This is the left half of a survey drone's fuselage. Ten are needed a year. Datum: thrust line; x forward, y left, z up, in mm.

- Meets the right half at y = 0; bonds over the tail cone's spigot (x −230 to −219) and a nose ring (x 432 to 445).
- Outside half width and z range: 59, −30 to 93 at the tail; 99, −77 to 126 at x 170; 84, −75 to 98 at the nose.
- Bonds to 4 mm frames starting at x −60, 90, 180, 275 and 347, and to 6 mm strips behind the centre joint.
- The wing sits at z 89, x 105 to 345. A 120 mm cartridge lifts out there.
- An M4 fairing screw enters at x 357, y 0.
- Three 6 mm gas hoses leave at x −36, −8 and 20, z 32, in 10 mm grommet holes.
- Let out half of 50 m³/h of cooling air behind x 90, through at least 3,500 mm².
- Tail load: 50 N at x −430.

The shell must be light, smooth and open under the wing. At ten a year, vacuum-formed PC-ABS needs only a simple form. The split at y = 0 lets the half lift off sideways without undercuts.

The finished wall is 1.1 mm. At the tail joint, 50 N on a 200 mm lever gives 10 N m. The closed pair has a section modulus near 12,000 mm³ there, so bending is below 1 MPa; the frames and joint strips hold the thin wall in shape.

The wing opening runs from x 95 to 346, with 9 mm corners. Six 40 × 16 mm slots and two 18 mm round vents give about 4,000 mm² of outlet. The slot columns leave a 12 mm post at the x −60 frame, so its 4 mm edge has 4 mm of wall on each side for bonding. A router cuts all the openings after forming. There is also a 4 mm breather in the shoulder.

The part in build123d (millimetres):

```python
"""Left shell."""

import math
from bisect import bisect
from build123d import *

BOND = 0.1  # glue line
HULL = [  # station, half width, keel, widest line, crown
    (-468, 4, 31, 37, 42), (-420, 17, 16, 37, 54), (-350, 34, -2, 36, 70), (-290, 47, -17, 35, 83),
    (-225, 60, -31, 34, 94), (-140, 75, -47, 33, 107), (-50, 87, -61, 32, 117), (60, 96, -72, 31, 125),
    (170, 99, -77, 29, 126), (270, 98, -79, 26, 123), (360, 93, -78, 22, 114), (445, 84, -75, 18, 98),
    (520, 73, -69, 12, 81), (590, 58, -57, 6, 62), (620, 49, -48, 3, 50), (644, 39, -39, 0, 39)]
FULLNESS = 2.35  # of the upper half of a section; 2 is an ellipse
TAIL_SEAM = -230
NOSE_SEAM = 445
NOSE_END = HULL[-1][0]
SHELL_WALL = 1.1
SHELL_SEAM = 0.16  # glue line between the half shells
SILL = 89  # the wing's seat
BAY_AFT, BAY_FRONT, BAY_CORNER = 95, 346, 9  # opening under the wing
VENTS, VENT_D = [(-203, 50), (-99, 52)], 18
BREATHER_X, BREATHER_ANGLE, BREATHER_D = 372, 28, 4  # in each shell, from the crown
OUTLETS = [(-36, 32), (-8, 32), (20, 32)]
OUTLET_D = 10
THUMB_SCREW_X = 357
EXHAUST_AT, EXHAUST_SLOT, EXHAUST_PITCH, EXHAUST_COUNT = (-32, -9), (40, 16), (52, 26), (3, 2)  # low in both flanks, with the rear frame behind a post


def rad(angle):
    return math.radians(angle)


def polar(r, angle):
    return r * math.cos(rad(angle)), r * math.sin(rad(angle))


def towards(origin, z_dir, x_dir=None):
    """A place whose z axis points along z_dir."""
    return Plane(origin=origin, x_dir=x_dir, z_dir=z_dir).location


def block(xs, ys, zs):
    """A box between two values on each axis."""
    (x0, x1), (y0, y1), (z0, z1) = sorted(xs), sorted(ys), sorted(zs)
    return Solid.make_box(x1 - x0, y1 - y0, z1 - z0, Plane((x0, y0, z0)))


def peg(d, start, way, length):
    """A cylinder that starts at a point."""
    return Solid.make_cylinder(d / 2, length, Plane(origin=start, z_dir=way))


def hull_row(x):
    """Half width, keel, widest line and crown at a station, on a fair curve through HULL."""
    k = min(max(bisect([r[0] for r in HULL], x) - 1, 0), len(HULL) - 2)
    step = HULL[k + 1][0] - HULL[k][0]
    t = (x - HULL[k][0]) / step

    def slope(i, j):
        a, b = HULL[max(i - 1, 0)], HULL[min(i + 1, len(HULL) - 1)]
        return (b[j] - a[j]) / (b[0] - a[0]) * step

    return [(1 - t) ** 2 * ((1 + 2 * t) * HULL[k][j] + t * slope(k, j)) + t * t * ((3 - 2 * t) * HULL[k + 1][j] + (t - 1) * slope(k + 1, j)) for j in (1, 2, 3, 4)]


def hull_sizes(x, inset=0.0):
    """The same, inset square to the skin, with the fullness, which fades to a circle at the motor."""
    (width, keel, mid, crown), ahead = hull_row(x), hull_row(x + 1)
    width, keel, crown = (v + way * inset * math.hypot(1, w - v) for v, w, way in ((width, ahead[0], -1), (keel, ahead[1], 1), (crown, ahead[3], -1)))
    return width, keel, mid, crown, 2 + (FULLNESS - 2) * math.tanh(max(NOSE_END - x, 0) / 60)


def half_width(x, z, inset=0.0, rise=0.0):
    width, keel, mid, crown, n = hull_sizes(x, inset)
    n, high = (n, crown + rise - mid) if z > mid else (2, mid - keel)
    return width * (1 - (abs(z - mid) / high) ** n) ** (1 / n)


def half_outline(x, inset, side, rise=0.0):
    """One side of a section, from keel to crown."""
    width, keel, mid, crown, n = hull_sizes(x, inset)
    points = []
    for k in range(13):
        c, s = polar(1, 15 * k - 90)
        r = (abs(c) ** n + abs(s) ** n) ** (-1 / n) if s > 0 else 1
        points.append(Vector(x, side * width * c * r * (0 < k < 12), mid + s * r * (crown + rise - mid if s > 0 else mid - keel)))
    ways = [Vector(0, way * side * width * math.pi / 12, 0) for way in (1, -1)]
    return Edge.make_spline(points, ways, parameters=list(range(13)), scale=False)


def stations(aft, front, step=30):
    count = max(round((front - aft) / step), 2)
    return [aft + (front - aft) * k / count for k in range(count + 1)]


def half_shell(side):
    """One side of the fuselage skin, before its openings are cut."""
    rims = []
    for x in stations(TAIL_SEAM, NOSE_SEAM):
        outer, inner = half_outline(x, 0, side), half_outline(x, SHELL_WALL, side)
        rims.append(Wire([outer, Edge.make_line(outer @ 1, inner @ 1), inner, Edge.make_line(inner @ 0, outer @ 0)]))
    return Solid.make_loft(rims)


def on_hull(x, angle):
    """The point of the skin at a station, at an angle from the crown toward the left, and the way out there."""
    def point(x, angle):
        width, keel, mid, crown, n = hull_sizes(x)
        s, c = polar(1, angle)
        r = (abs(c) ** n + abs(s) ** n) ** (-1 / n) if s > 0 else 1
        return Vector(x, width * c * r, mid + s * r * (crown - mid if s > 0 else mid - keel))

    along, around = point(x + 1, angle) - point(x - 1, angle), point(x, angle + 0.5) - point(x, angle - 0.5)
    return point(x, angle), along.cross(around).normalized()


def on_flank(x, z, side):
    """The point of the skin at a station and a height, and the way out there."""
    slope_x, slope_z = (half_width(x + 1, z) - half_width(x - 1, z)) / 2, half_width(x, z + 0.5) - half_width(x, z - 0.5)
    return Vector(x, side * half_width(x, z), z), Vector(-slope_x, side, -slope_z).normalized()


GROMMETS = [towards(*on_flank(*at, 1)) * Pos(0, 0, -SHELL_WALL / 2) for at in OUTLETS]
BREATHERS = {side: towards(*on_hull(BREATHER_X, side * BREATHER_ANGLE)) for side in (-1, 1)}
side = 1

with BuildPart() as shell:
    add(half_shell(side) & block((TAIL_SEAM + BOND, NOSE_SEAM - BOND), (side * SHELL_SEAM / 2, side * 120), (-100, 140)))
    with BuildSketch(Plane.XZ):
        with Locations(((BAY_AFT + BAY_FRONT) / 2, SILL + 50)):
            RectangleRounded(BAY_FRONT - BAY_AFT, 100, BAY_CORNER)
        with Locations(*VENTS):
            Circle(VENT_D / 2)
        with Locations(EXHAUST_AT), GridLocations(*EXHAUST_PITCH, *EXHAUST_COUNT):
            SlotOverall(*EXHAUST_SLOT)
    extrude(amount=120, both=True, mode=Mode.SUBTRACT)
    add(peg(4.5, (THUMB_SCREW_X, 0, 100), (0, 0, 1), 30), mode=Mode.SUBTRACT)
    with Locations(BREATHERS[side]):
        Cylinder(BREATHER_D / 2, 8, mode=Mode.SUBTRACT)
    if side > 0:
        with Locations(*GROMMETS):
            Cylinder(OUTLET_D / 2, 8, mode=Mode.SUBTRACT)

result = shell.part
```
